A drone motor's rotor turns on this part, in two bearings of 5 mm bore and 5 mm width whose lower faces lie at 0 and 18.5 mm. An aluminium bell with a 5 mm bore sits on it from 25.3 to 30 mm, an 8 mm high propeller hub rests on the bell, and an M5 nut 7.1 mm high clamps both at 1.5 N m; below, an M3 x 6 screw and a 0.8 mm washer must keep 38 N of thrust from pulling the rotor out, without preloading the bearings. The rotor must pull out by hand for service, and works outdoors in rain; 120,000 a year.

1.5 N m on an M5 thread clamps with about 1.5 / (0.2 x 0.005) = 1,500 N. A collar 6.8 mm across and 1.8 mm long fills the gap between upper bearing and bell, so this clamp closes between nut and collar and never reaches the bearings.

Stainless steel 420 at 34 HRC resists rain and wear and is still tough at the thread. It is turned from both ends, hardened, and then ground on journal and bell seat in one holding, which keeps the two concentric.

The journal is 4.995 mm, a sliding fit for service. The bell's seat is 5.02 mm, a press fit. The foot ends 0.1 mm below the lower bearing, so the washer seats on the shaft and leaves that much float. An M3 thread 8 mm deep takes the screw. The top, at 48.5 mm, stands 3.4 mm above the nut. A 2 mm bore enters it.

CAD program (CadQuery, mm):

```python
"""Shaft. M5 for the propeller, a press seat and a collar for the bell, a journal, and M3 for the keeper, the washer under the lower bearing. z = 0 lies 3 mm below the lower bearing's lower face, from which the brief counts."""

import cadquery as cq

TUBE_TOP = 26.5
BEARING_BORE = 5
BEARING_W = 5
JOURNAL_D = BEARING_BORE - 0.005
BEARING_Z = (3, TUBE_TOP - BEARING_W)
END_FLOAT = 0.1  # the keeper seats on the shaft, and never preloads the bearings
SHAFT_FOOT = BEARING_Z[0] - END_FLOAT
BELL_CEILING = 28.3
SEAT_Z = 33
SHAFT_TOP = 51.5
SHAFT_COLLAR_D = 6.8
SHAFT_SEAT_D = 5.02
SHAFT_BORE, SHAFT_BORE_L, SHAFT_TAP_L = 2.5, 16, 8
TIP_BORE, TIP_BORE_L = 2, 12
EDGE = 0.3  # lead-in chamfers


def turned(profile):
    """A solid of revolution about z through (diameter, z) points."""
    return cq.Workplane("XZ").polyline([(d / 2, z) for d, z in profile]).close().revolve(360, (0, 0), (0, 1))


shaft = turned([(0, SHAFT_FOOT), (JOURNAL_D - 2 * EDGE, SHAFT_FOOT), (JOURNAL_D, SHAFT_FOOT + EDGE), (JOURNAL_D, TUBE_TOP), (SHAFT_COLLAR_D, TUBE_TOP), (SHAFT_COLLAR_D, BELL_CEILING),
                (SHAFT_SEAT_D, BELL_CEILING), (SHAFT_SEAT_D, SEAT_Z - 0.5), (5, SEAT_Z - 0.2), (5, SHAFT_TOP - 0.5), (4, SHAFT_TOP), (0, SHAFT_TOP)])
shaft = shaft.faces(">Z").workplane(origin=(0, 0, 0)).hole(TIP_BORE, TIP_BORE_L)
shaft = shaft.faces("<Z").workplane(origin=(0, 0, 0)).hole(3, SHAFT_TAP_L)
shaft = shaft.faces("<Z").workplane(origin=(0, 0, 0)).hole(SHAFT_BORE, SHAFT_BORE_L)

result = shaft
```
